Design the gear that carries the heaviest tooth load in a small servo, 200,000 a year: 35 N comes in from a 10-tooth pinion (module 0.45, shift 0.3) at 9.45 mm on one side, and 81 N goes out to a 27-tooth wheel (module 0.6, shift -0.3) at 11.1 mm on the other. Both neighbours are glass-filled PBT, and the gear runs greased at about 120 rpm on a fixed 1.5 mm steel pin, standing at z = 0 on the end of another turning gear. The output wheel's teeth reach from z = 0 to 5.5 and the input pinion's from 5.5 to 8.9; above the output wheel its hub, 6.9 mm across, continues upward, and a fixed pin seat 3.6 mm across hangs down to z = 8.1. Round the output's axis a fixed bearing seat 12.4 mm across hangs down to z = 9.3.

Two sets of teeth on one body: a 10-tooth pinion of module 0.6 below and a 32-tooth wheel of module 0.45 above. The wheel starts at z = 5.9, which leaves 0.4 mm over the output wheel that it overhangs. Its tips reach 7.47 mm, and the output's hub leaves 11.1 - 3.45 = 7.65, so the wheel could hardly be larger.

The pinion meets its wheel over the full 5.5 mm, because it carries 81 N, and a shift of 0.3 module thickens its roots. Moulded glass-filled nylon is strong enough and differs from the PBT on both sides. A dish 9 mm across and 1 mm deep in the top lets the pin seat hang inside the wheel with 0.2 mm of end play. The 1.53 mm bore is 7.9 mm long. Three pin gates in the rim keep the teeth concentric.

The model, in CadQuery:

```python
"""Third gear."""

from math import acos, cos, pi, radians, sin, tan
import cadquery as cq


class Teeth:
    def __init__(self, module, count, shift, addendum, flank, thinning):
        self.module = module
        self.count = count
        self.shift = shift
        self.addendum = addendum
        self.flank = flank
        self.thinning = thinning


LEAD_IN = 0.3
PRESSURE_ANGLE, BACKLASH = 20, 0.04
STAGE_3 = (Teeth(0.45, 10, 0.3, 0.9, 0.65, BACKLASH), Teeth(0.45, 32, -0.3, 0.9, 0.55, 0))  # gear 2 to gear 3
STAGE_4 = (Teeth(0.6, 10, 0.3, 0.9, 0.72, BACKLASH), Teeth(0.6, 27, -0.3, 0.95, 0.5, 0))  # gear 3 to output
tip_radius = lambda teeth: teeth.module * (teeth.count / 2 + teeth.shift + teeth.addendum)
WHEEL_GAP = 0.4
PIN_D = 1.5
GEAR_BORE = PIN_D + 0.03
OUTPUT_FACE = 5.5
GEAR_3_FACE = 3
GEAR_3_HEIGHT = OUTPUT_FACE + WHEEL_GAP + GEAR_3_FACE
GEAR_3_DISH_D, GEAR_3_DISH_DEPTH = 9, 1
GATES = 3
GEAR_3_GATE_R = 5
GATE_WELL_D, GATE_WELL_DEPTH = 1.6, 0.3  # the gates' stubs stay clear of what the wheels run past


def below(z):
    """A sketch plane at that height, facing down."""
    return cq.Plane(origin=(0, 0, z), xDir=(1, 0, 0), normal=(0, 0, -1))


def polar(r, angle):
    return (r * cos(angle), r * sin(angle))


def gear_outline(teeth, first_tooth):
    """Involute spur teeth; one tooth points along first_tooth (degrees)."""
    module, count, shift = teeth.module, teeth.count, teeth.shift
    pressure = radians(PRESSURE_ANGLE)
    pitch_r = module * count / 2
    base_r, tip_r = pitch_r * cos(pressure), tip_radius(teeth)
    foot_r = pitch_r + module * (shift - teeth.flank)
    start_r = max(base_r, foot_r)
    involute = lambda a: tan(a) - a
    at_base = (pi / 2 + 2 * shift * tan(pressure) - teeth.thinning / module) / count + involute(pressure)
    half = lambda r: at_base - involute(acos(min(base_r / r, 1)))
    radii = [start_r + (tip_r - start_r) * (k / 4) ** 1.5 for k in range(5)]
    first = radians(first_tooth)
    outline = cq.Workplane("XY").moveTo(*polar(foot_r, first - half(foot_r)))
    for k in range(count):
        middle = first + 2 * pi * k / count
        up = [polar(r, middle - half(r)) for r in radii]
        down = [polar(r, middle + half(r)) for r in reversed(radii)]
        if foot_r < base_r:
            outline = outline.lineTo(*up[0])
        outline = (
            outline.threePointArc(up[1], up[2])
            .threePointArc(up[3], up[4])
            .lineTo(*down[0])
            .threePointArc(down[1], down[2])
            .threePointArc(down[3], down[4])
        )
        if foot_r < base_r:
            outline = outline.lineTo(*polar(foot_r, middle + at_base))
        next_foot = polar(foot_r, middle + 2 * pi / count - half(foot_r))
        outline = outline.tangentArcPoint(next_foot, relative=False)
    return outline.close()


def pinion_outline(stage, toward):
    """A pinion with a tooth toward its wheel."""
    return gear_outline(stage[0], toward)


def wheel_outline(stage, toward):
    """A wheel with a gap toward its pinion."""
    return gear_outline(stage[1], toward + 180 / stage[1].count)


def pin_hole(d, depth):
    """What is taken out for a gear pin, from the mouth of its lead-in at z = 0."""
    lead_in = cq.Solid.makeCone((d + LEAD_IN) / 2, d / 2, LEAD_IN)
    return cq.Workplane("XY").circle(d / 2).extrude(depth).union(cq.Workplane(obj=lead_in))


def gate_wells(plane, radius):
    """What is taken out round a wheel's pin gates, from its face at the plane."""
    well = cq.Solid.makeCone(GATE_WELL_D / 2, GATE_WELL_D / 2 - 0.1, GATE_WELL_DEPTH)
    return (
        cq.Workplane(plane)
        .polarArray(radius, 0, 360, GATES)
        .eachpoint(lambda loc: well.moved(loc), useLocalCoordinates=True)
    )


wheel_z = GEAR_3_HEIGHT - GEAR_3_FACE
top = below(GEAR_3_HEIGHT)
dish = cq.Solid.makeCone(GEAR_3_DISH_D / 2, GEAR_3_DISH_D / 2 - LEAD_IN, GEAR_3_DISH_DEPTH).moved(cq.Location(top))
wheel = wheel_outline(STAGE_3, 180).extrude(GEAR_3_FACE).translate((0, 0, wheel_z))

result = (
    pinion_outline(STAGE_4, 0)
    .extrude(wheel_z)
    .union(wheel)
    .cut(cq.Workplane(obj=dish))
    .cut(gate_wells(top, GEAR_3_GATE_R))
    .cut(pin_hole(GEAR_BORE, GEAR_3_HEIGHT))
)
```
